- Cushions a stiff plate that is strapped to the front of the thigh, over clothes.
- Datum: the centre of the plate's back.
- The plate is 80 mm high and 128 mm wide. Its back is flat for 19 mm to each side, curves toward the thigh through 33° at 20 mm radius, then runs straight. A hollow for the plate's pivot, 30 mm wide and 74 mm high, opens in the middle of the flat.
- Upright strap slots, 6 × 40 mm, lie 51 mm to each side. The webbing passes behind the plate's outer edge there, and stands 2 mm off its back; it must run freely.
- On the buckle's side two screw heads stand 2.4 mm off the plate's back, 58 mm out and 9 mm above and below the middle.
- Push: up to 46 N straight back, when the thigh is forced against the hip's forward stop, and 50 N sideways.
- The pad must come off for washing between users.
- 2,000 a year.

Skin and clothes should meet foam and never the plate's edge. The pad is 92 mm high, so it stands 6 mm past the plate above and below, with corners of 22 mm radius.

It is 6 mm thick. The hollow leaves little of the flat middle to bear on. Even if only the strips beside it bore the push, from 19 to 38 mm out, 46 N on 2 × 19 × 80 mm would be 15 kPa, a light pressure.

Faced EVA foam is cut flat, about 145 × 92 mm, on a steel-rule die, which costs little and suits soft sheet. Left flat, it would bend to the plate under its tape, but nothing would hold its ends off the webbing. So the cut pad is warmed and pressed in a mould to the drawn shape: 14 mm inside radius, so its outer face follows the plate's 20 mm.

About 38 mm from the middle the pad turns a further 12° away from the plate. That opens a gap behind the slots for the webbing and the buckle's screw heads, and wraps the pad's ends round the thigh. Hook-and-loop tape holds it, so it peels off for washing.

CAD program (CadQuery, mm):

```python
"""Thigh pad."""

import math
import cadquery as cq

THIGH_FLAT, THIGH_BEND, THIGH_WING = 19, 20, 33
PAD_T, PAD_H, PAD_CORNER, PAD_RUN = 6, 92, 22, (9.5, 12, 20, 29.5)  # straight, bend, radius, straight


def sin(angle):
    return math.sin(math.radians(angle))


def cos(angle):
    return math.cos(math.radians(angle))


def around(centre, radius, angle, ahead=0):
    """A point on a bend, angle down from its top, or that far ahead along the tangent there."""
    x, z = centre
    return x + radius * sin(angle) + ahead * cos(angle), z + radius * cos(angle) - ahead * sin(angle)


flat, angle, radius, end = PAD_RUN
wing, tip = THIGH_WING, THIGH_WING + angle
inner, outer = THIGH_BEND - PAD_T, radius + PAD_T

# the centres of the two bends
first = (THIGH_FLAT, -THIGH_BEND)
second = around(first, THIGH_BEND - outer, wing, flat)

half = (
    cq.Workplane("XZ")
    .lineTo(THIGH_FLAT, 0)
    .threePointArc(around(first, THIGH_BEND, wing / 2), around(first, THIGH_BEND, wing))
    .lineTo(*around(second, outer, wing))
    .threePointArc(around(second, outer, (wing + tip) / 2), around(second, outer, tip))
    .lineTo(*around(second, outer, tip, end))
    .lineTo(*around(second, radius, tip, end))
    .lineTo(*around(second, radius, tip))
    .threePointArc(around(second, radius, (wing + tip) / 2), around(second, radius, wing))
    .lineTo(*around(first, inner, wing))
    .threePointArc(around(first, inner, wing / 2), around(first, inner, 0))
    .lineTo(0, -PAD_T)
    .close()
    .extrude(PAD_H / 2, both=True)
)
strip = half.union(half.mirror("YZ"))

# the corners of the pad, across its thickness
result = (
    strip.edges()
    .filter(lambda e: e.geomType() == "LINE" and abs(e.Length() - PAD_T) < 1e-3)
    .fillet(PAD_CORNER)
)
```
